A vertical ball screw in a testing machine is held at its lower end by two 7204 angular-contact bearings, 47 mm outside and 14 wide each, and this part ties them to the column's foot plate. Take the plate's underside as datum: the plate is 25 mm thick, with a 56 H7 bore and six M5 threads, 14 deep, on a 66 mm circle. The bearings' upper face lies 21 mm above the datum, and a rotating spacer of 28 mm diameter continues from there to 28 mm. A cap, screwed on from below with six M5 on the same circle, will clamp the outer rings. Cap and screw heads included, nothing may reach lower than 25 mm, where a pulley turns; the deck round the plate's bore is open to 82 mm. The screw pulls upward with 4.9 kN in service and 9.6 kN at a stall; if the crosshead stalls against the buffers at the column's top, the screw pushes down with up to 9.6 kN instead. The yearly need is 200.

The main force is upward, so I put the flange under the foot plate: the pull presses it home. The screws carry the downward push of a stall at the top: 9,600/6 = 1,600 N on each M5, and as much on each of the cap's, where class 8.8 bears 8.2 kN. The bearings rest against an inner shoulder at the top of the seat. Its face runs from 40 to 47 mm diameter, 478 mm2, so a stall alone puts 9,600/478 = 20 N/mm2 on it.

C45 bar is turned in two chuckings: first the 55.97 mm spigot that centres in the plate, then, held on that spigot in bored soft jaws, the 47 H7 seat, so both share one axis. The wall between them is 4.5 mm. Above the shoulder a 29 mm neck leaves 0.5 mm round the spacer as a gap seal.

The flange is 78 mm across and 12 thick. Six holes are counterbored 5.5 mm deep, which sinks the M5 heads clear of the cap; six M5 threads between them hold the cap.

The part in CadQuery (millimetres):

```python
"""Bearing housing."""

import cadquery as cq

CLEAR = {3: 3.4, 4: 4.5, 5: 5.5, 6: 6.6, 8: 9, 10: 11, 12: 13}
SLIP = 0.03
EDGE = 0.5
BASE_Z = 55
BASE_H = 210
DECK_T = 10
UNDER_DECK = BASE_Z + BASE_H
DECK_Z = UNDER_DECK + DECK_T
SHOULDER_Z = DECK_Z + 28
THRUST_D = 47
SPACER_L = 7
HOUSING_D = 56
HOUSING_FLANGE_D = 78
HOUSING_FLANGE_T = 12
HOUSING_CIRCLE = 66
HOUSING_NECK = 29
RING_SHOULDER_D = 40
HOUSING_ANGLES, CAP_ANGLES, HOUSING_SCREW_BORE, HOUSING_SCREW_SINK = range(30, 360, 60), range(0, 360, 60), 9.5, 5.5


r, flange, bore, low, top = (HOUSING_D - SLIP) / 2, HOUSING_FLANGE_D / 2, THRUST_D / 2, -HOUSING_FLANGE_T, SHOULDER_Z - DECK_Z
neck, shoulder, floor = HOUSING_NECK / 2, RING_SHOULDER_D / 2, top - SPACER_L

# H7 for two 7204; the neck forms a gap seal round the spacer
part = (
    cq.Workplane("XZ")
    .polyline([(bore + EDGE, low), (flange - EDGE, low), (flange, low + EDGE), (flange, -EDGE), (flange - EDGE, 0), (r, 0), (r, top - 1), (r - 1, top),
               (neck, top), (neck, floor + 1), (shoulder, floor + 1), (shoulder, floor), (bore, floor), (bore, low + 1)])
    .close()
    .revolve(360, (0, 0, 0), (0, 1, 0))
)
part = (
    part.faces("<Z").workplane(origin=(0, 0, low))
    .polarArray(HOUSING_CIRCLE / 2, HOUSING_ANGLES[0], 360, len(HOUSING_ANGLES))
    .cboreHole(CLEAR[5], HOUSING_SCREW_BORE, HOUSING_SCREW_SINK, HOUSING_FLANGE_T)
)
part = (
    part.faces("<Z").workplane(origin=(0, 0, low))
    .polarArray(HOUSING_CIRCLE / 2, CAP_ANGLES[0], 360, len(CAP_ANGLES))
    .hole(5, HOUSING_FLANGE_T)  # M5, for the cap
)

result = part
```
